The bonnet closes a hand-operated diaphragm valve, guides its stem and holds the sealing foils down against gas at 207 bar, or 310 bar on proof, which acts on up to 20 mm diameter. It screws into an M22 × 1 thread in a neck whose rim is 9 mm above the clamp ring on which the bonnet must bear, a ring 20 mm across; the stem has an M12 × 1 thread and, at its lower end, a collar 15 mm across and 2.5 mm high that must move 0.53 mm between the ring and an open stop, and must never come out. A plastic indicator sleeve of 20.9 mm bore is pressed onto the bonnet's top, the knob's hub leaves 19.5 mm above the ring, the stem thrusts upward with 2.2 kN, no gas reaches the bonnet, and 2,000 a year have to work at -40 to +74 °C.

All the tightening force should reach the clamp ring. The 24 mm hexagon therefore starts 10 mm above the bonnet's nose, which leaves 1 mm of air over the neck's rim, so it never lands there first.

The nose is 20 mm across with a recess of 15.6 mm. The recess is 3.03 mm deep, the collar's 2.5 mm plus the 0.53 mm stroke, so its roof is the open stop. The stem goes in from below, and its collar cannot pass the 12 mm thread.

Proof pressure puts 31 MPa × 314 mm² = 9.7 kN on the M22 thread. About 5.3 mm of it engages, and with half the thread's cylinder as metal that is 9,700 / 183 = 53 MPa in shear, plus the tightening load. The stem's thread engages over 13 mm, which guides it well.

Above the hexagon a knurled spigot of 21 mm grips the indicator. The whole is 18.5 mm high and clears the knob. As no gas touches it, I use 303, which cuts clean threads, and turn it from bar.

The model, in CadQuery:

```python
"""Valve bonnet."""

import math

import cadquery as cq

FINE, RELIEF_W, RELIEF_CUT = 1, 2, 1.4  # pitch and relief of the fine threads
LEAD = 0.7
GLAND_D = 22
FOIL_D = 20
STEM_D = 12
COLLAR_H = 2.5
VALVE_TURN = 190  # until the collar lands on the ring and saves the seat, which the foils meet at 145
STROKE = VALVE_TURN / 360 * FINE
GLAND_AF, GLAND_NOSE, GLAND_HEX_Z, GLAND_HEX_H, GLAND_H, GLAND_ROOM, SPIGOT_D = 24, 2, 10, 4.5, 18.5, 15.6, 21
ROOM_H = STROKE + COLLAR_H

# M22 x 1
bonnet = (
    cq.Workplane("XY", origin=(0, 0, GLAND_NOSE))
    .circle(GLAND_D / 2)
    .extrude(GLAND_HEX_Z - RELIEF_W - GLAND_NOSE)
    .faces("<Z").edges().chamfer(LEAD)
)
bonnet = bonnet.faces("<Z").workplane().circle(FOIL_D / 2).extrude(GLAND_NOSE)
bonnet = bonnet.faces(">Z").workplane().circle((GLAND_D - RELIEF_CUT) / 2).extrude(RELIEF_W)

hexagon = (
    cq.Workplane("XY", origin=(0, 0, GLAND_HEX_Z))
    .polygon(6, GLAND_AF / math.cos(math.pi / 6))
    .extrude(GLAND_HEX_H)
)
bonnet = bonnet.union(hexagon)

# knurled for the indicator, drawn plain
spigot = (
    cq.Workplane("XY", origin=(0, 0, GLAND_HEX_Z + GLAND_HEX_H))
    .circle(SPIGOT_D / 2)
    .extrude(GLAND_H - GLAND_HEX_Z - GLAND_HEX_H)
    .faces(">Z").edges().chamfer(LEAD)
)
bonnet = bonnet.union(spigot)

bonnet = bonnet.cut(cq.Workplane("XY").circle(GLAND_ROOM / 2).extrude(ROOM_H))
bonnet = bonnet.faces(">Z").workplane().hole(STEM_D)

result = bonnet
```
